A robot's flat top is a 3 mm ABS skin that must bear 200 N from a leaning hand or a box, and five of these stiffen it from below, 100 mm apart. Each crosses two lengthwise bearers, 6 mm thick and 24 mm deep, which also lie against the skin, 150 mm either side of the middle, and are cut away over their upper half at each crossing. The skin's underside is flat for at least 430 mm of width, cables run 30 mm below it, and with 200 robots a year 1,000 pieces are needed.

Between the bearers the rib spans 300 mm, and 200 N in the middle bends it with 200 × 300 / 4 = 15,000 N mm. A web of 6 × 24 mm has a section modulus of 576 mm³, so it sees 26 MPa even without help from the skin; ABS yields near 40. The depth stays within the 30 mm above the cables.

ABS also bonds well to the ABS skin, and the two then bend as one. The rib is 400 mm long, so it runs 50 mm past each bearer and still ends on the flat.

At 150 mm either side a notch, 6.2 mm wide and 12 mm deep, opens downward and halves into the bearer, so both lie against the skin. For a load between the bearers it costs little strength, as the bending is small over the supports; a load on the rib's ends needs the skin's help. A flat outline like this is cut from sheet by water jet, with no further work but drying. It leaves the notches' corners near enough square for the bearers to seat; a laser would melt the edges of 6 mm ABS and give off hydrogen cyanide.

The model, in CadQuery:

```python
"""Deck rib. Bonded across the deck's underside; its notches halve into the bearers.
Drawn lying on its side: y is up, and the bonded top edge is at y = 0."""

import cadquery as cq

SIDES = (-1, 1)  # left, right
BOND = 0.1
WEB_T = 6
WEB_H = 24
DECK_RIB_L = 400
BEARER_X = 150

notches = (
    cq.Workplane("XY")
    .pushPoints([(s * BEARER_X, -WEB_H) for s in SIDES])
    .rect(WEB_T + 2 * BOND, WEB_H + BOND)
    .extrude(WEB_T, both=True)
)

result = (
    cq.Workplane("XY")
    .center(0, -WEB_H / 2)
    .box(DECK_RIB_L, WEB_H, WEB_T)
    .cut(notches)
)
```
